We hang a bought gripper under a standard robot tool face, and their holes don't match. Please design the piece between them, 20 a year.

Axis of the tool face is the datum, x along the jaws. Above: a 20 mm pilot hole, four M5 threads on a 31.5 mm circle at 45°, and a 5 mm pin at 90° that stands 6 mm out of the face. Below: the gripper's flat top, 64 mm along x by 34 mm, with a pilot hole 14 mm wide and 4 mm deep, and two M5 threads at x ±22 mm. Keys can reach those two screws from above, through holes in the robot's platform. The piece goes on the robot first, then the gripper closes its underside.

The hanging tool and payload bend the joint with up to 6 N m. Keep it thin and light, as it moves at 10 g. Dry room.

Two sets of screws have to cross in one thin disc, each with its heads hidden from the other neighbour. The four tool screws enter from below and the two gripper screws from above. Both sit in 9 mm counterbores 5.5 mm deep, so their 5 mm heads lie 0.5 mm under the surface and both faces close flat. The disc is 12 mm thick, which leaves 6.5 mm under every head.

Its diameter of 56 mm comes from the gripper's screws: the counterbores reach 26.5 mm from the axis, so 1.5 mm of wall remains.

A 3 mm spigot on each side centres robot and gripper. Both are turned in one chucking, which keeps the tool on axis. The pin enters a slot 7 mm deep that is long in the radial direction, so it stops rotation without fighting the spigot.

At 6 N m the worst tool screw sees 6 / 0.0315 = 190 N, little for an M5. Aluminium 6061, anodised.

The model, in CadQuery:

```python
"""Gripper adapter. z = 0 meets the platform."""

import cadquery as cq

DOWEL_FIT, DOWEL_SLOT = 0.02, 2  # play of the pin across its slot; how much longer the slot is than the pin is wide
TOOL_PCD = 31.5
TOOL_PILOT = 20
TOOL_PIN = 5
TOOL_PIN_L = 12
DISC_D, DISC_T, DISC_SPIGOT, DISC_FLOOR = 56, 12, 3, 6.5
GRIPPER_PILOT = 14
GRIPPER_SCREW_X = 22
DISC_SLOT_DEPTH = TOOL_PIN_L / 2 + 1
CLEAR = {3: 3.4, 4: 4.5, 5: 5.5, 6: 6.6, 8: 9, 10: 11, 12: 13.5}  # clearance holes
EDGE, FIT = 0.5, 0.03  # lead-in chamfers; play of a pilot

TOOL_PIN_AT = (0, TOOL_PCD / 2)
GRIPPER_SCREWS = [(-GRIPPER_SCREW_X, 0), (GRIPPER_SCREW_X, 0)]

top = cq.Workplane("XY")
underside = cq.Workplane(cq.Plane(origin=(0, 0, -DISC_T), xDir=(1, 0, 0), normal=(0, 0, -1)))

adapter = (
    top.circle(DISC_D / 2).extrude(-DISC_T)
    .union(cq.Workplane("XY").circle((TOOL_PILOT - FIT) / 2).extrude(DISC_SPIGOT))
    .union(cq.Workplane("XY").circle((GRIPPER_PILOT - FIT) / 2).extrude(-(DISC_T + DISC_SPIGOT)))
    .faces("<Z or >Z").edges().chamfer(EDGE)
)
adapter = (
    adapter.copyWorkplane(underside)
    .polarArray(TOOL_PCD / 2, 45, 360, 4)
    .cboreHole(CLEAR[5], CLEAR[8], DISC_T - DISC_FLOOR)
)
adapter = (
    adapter.copyWorkplane(cq.Workplane("XY"))
    .pushPoints(GRIPPER_SCREWS)
    .cboreHole(CLEAR[5], CLEAR[8], DISC_T - DISC_FLOOR)
)

# It holds a dowel sideways only.
dowel_slot = (
    cq.Workplane("XY")
    .pushPoints([TOOL_PIN_AT])
    .slot2D(TOOL_PIN + DOWEL_SLOT, TOOL_PIN + DOWEL_FIT, 90)
    .extrude(-DISC_SLOT_DEPTH)
)

result = adapter.cut(dowel_slot)
```
